At each end of a draft hood's inlet, a guide closes the gap above the heater and leads flue gas at up to 200 °C toward the middle, while air blown down the vent runs off its back. Sizes are from the hood's centre line and the heater's top. The side walls are 0.8 mm thick and 174 mm over their outer faces. Their end edges rise inward from 170.3 mm out, 1.8 mm up, to a waist 134.4 mm out, 64 mm up, and then spread outward. At the bottom each wall turns outward into a foot, 21 mm wide and 0.8 mm thick, that lies on the heater. The guide must cover those edges, then continue between the walls to about 51 mm from the centre line. A 4 mm rivet joins it to each wall 48.5 mm out and 185 mm up, and spot welds about 50 mm apart join its flanges to the walls. The heater's opening ends 170 mm out and its flat rim 200 mm out; the hood's screws are elsewhere. The draft is 12 Pa at most, the room is damp, and 4,000 guides are needed a year.

The wall edges rise at 60°, so the guide does too. It is one piece of 0.8 mm galvanised DX51D, laser cut and folded on the brake. A wall 242 mm up the slope brings the end to the required 51 mm from the centre line.

Below the waist, 16 mm laps lie outside the side walls and cover their edges, with 0.2 mm of play a side. Above it the sheet is narrower, with 24 mm tabs inside the walls and 0.4 mm of play, so that it slides in. A 2 mm relief on each side separates the two bend lines.

The laps' lower ends are cut at 30° to the bend. A square end would reach about 5 mm below the heater's top, since the lap folds square to a leaning wall. The tabs' lower ends have the same taper, which lets the side wall give at the waist.

The foot is 23 mm wide, stays on the rim and needs no holes.

CAD program (CadQuery, mm):

```python
"""Inlet guide. Foot and leaning wall: it laps the side panels below their waist, and runs on between them.

The origin is on the heater's top, INLET_L / 2 = 173 mm out from the hood's centre line; +X points outward.
"""

from math import cos, radians, sin, tan
import cadquery as cq

T = 0.8                     # sheet thickness
R = 1                       # inside radius of its bends
WIDTH = 174                 # over the side panels
LAP = 16                    # spot-welded flanges outside the side panels
WELD_PLAY = 0.2             # a side, at the laps, for the brake's scatter; the electrodes close it
RIVET_PLAY = 0.4            # a side, so that the guide slides in between the panels; the rivets close it
RELIEF = 2                  # between bends that meet
CORNER_R = 2                # free corners of the feet
INLET_L = 346
GUIDE_SLOPE = 60
GUIDE_FOOT = 23
GUIDE_LAP_L = 73            # up to the waist of the side panels
GUIDE_TAPER = 30            # lower ends of its laps and tabs
GUIDE_L = 242               # up the slope, to about 51 from the hood's centre line
TAB = 24                    # riveted and spot-welded flanges inside the side panels
RIVET_HOLE = 4.2
LOWER_RIVET = (48.5, 185)   # x, z
BEND = R + T                # outside radius
INSIDE = WIDTH - 2 * (T + RIVET_PLAY)   # over the tabs
OUTSIDE = WIDTH + 2 * (T + WELD_PLAY)   # over the laps


def polar(start, length, angle):
    return start[0] + length * cos(radians(angle)), start[1] + length * sin(radians(angle))


def folded_strip(length, width):
    """Foot and leaning wall, one thickness below the line through their upper faces."""
    top = polar((0, T), length, 180 - GUIDE_SLOPE)
    heel = -T * tan(radians(GUIDE_SLOPE / 2))
    return (
        cq.Workplane("XZ", origin=(0, width / 2, 0))
        .polyline([
            top, (0, T), (GUIDE_FOOT, T), (GUIDE_FOOT, 0), (heel, 0),
            polar(top, T, 270 - GUIDE_SLOPE),
        ])
        .close()
        .extrude(width)
        .edges(cq.selectors.NearestToPointSelector((0, 0, T))).fillet(R)
        .edges(cq.selectors.NearestToPointSelector((heel, 0, 0))).fillet(BEND)
    )


def leg_outline(start, end, width, tapers):
    """The flat of a flange beyond its bend; its ends are cut at these angles to the bend."""
    leg = width - BEND
    first, last = (leg * tan(radians(90 - taper)) for taper in tapers)
    return [(start, 0), (end, 0), (end - last, leg), (start + first, leg)]


def flanges(start, end, over, width, tapers=(90, 90)):
    """Two flanges, folded down from the edges of a face on z = 0, from x = start to end."""
    centre = (over / 2 - BEND, -BEND)
    bend = (
        cq.Workplane("YZ", origin=(start, 0, 0))
        .moveTo(*polar(centre, BEND, 90))
        .threePointArc(polar(centre, BEND, 45), polar(centre, BEND, 0))
        .lineTo(*polar(centre, R, 0))
        .threePointArc(polar(centre, R, 45), polar(centre, R, 90))
        .close()
        .extrude(end - start)
    )
    leg = (
        cq.Workplane(cq.Plane(origin=(0, over / 2, -BEND), xDir=(1, 0, 0), normal=(0, 1, 0)))
        .polyline(leg_outline(start, end, width, tapers))
        .close()
        .extrude(-T)
    )
    flange = bend.union(leg)
    return flange.union(flange.mirror("XZ"))


def lean(flat):
    """From z = 0 onto the wall."""
    return flat.rotate((0, 0, 0), (0, 1, 0), GUIDE_SLOPE).translate((0, 0, T))


laps = flanges(-GUIDE_LAP_L, -RELIEF, OUTSIDE, LAP, (90, GUIDE_TAPER))
tabs = flanges(-GUIDE_L, -GUIDE_LAP_L - RELIEF, INSIDE, TAB, (90, GUIDE_TAPER))  # tapered, so that the panel can give at the waist
reliefs = (
    cq.Workplane("XY")
    .pushPoints([(-GUIDE_LAP_L - RELIEF / 2, side * (INSIDE / 2 - BEND)) for side in (-1, 1)])
    .circle(RELIEF / 2)
    .extrude(-T)
)
rivet_holes = (
    cq.Workplane("XZ", origin=(0, WIDTH / 2, 0))
    .moveTo(LOWER_RIVET[0] - INLET_L / 2, LOWER_RIVET[1])
    .circle(RIVET_HOLE / 2)
    .extrude(WIDTH)
)

guide = (
    folded_strip(GUIDE_LAP_L, OUTSIDE - 2 * BEND)
    .union(folded_strip(GUIDE_L, INSIDE - 2 * BEND))
    .edges("|Z and >X").fillet(CORNER_R)
    .union(lean(laps))
    .union(lean(tabs))
    .cut(lean(reliefs))
    .cut(rivet_holes)
)

result = guide
```
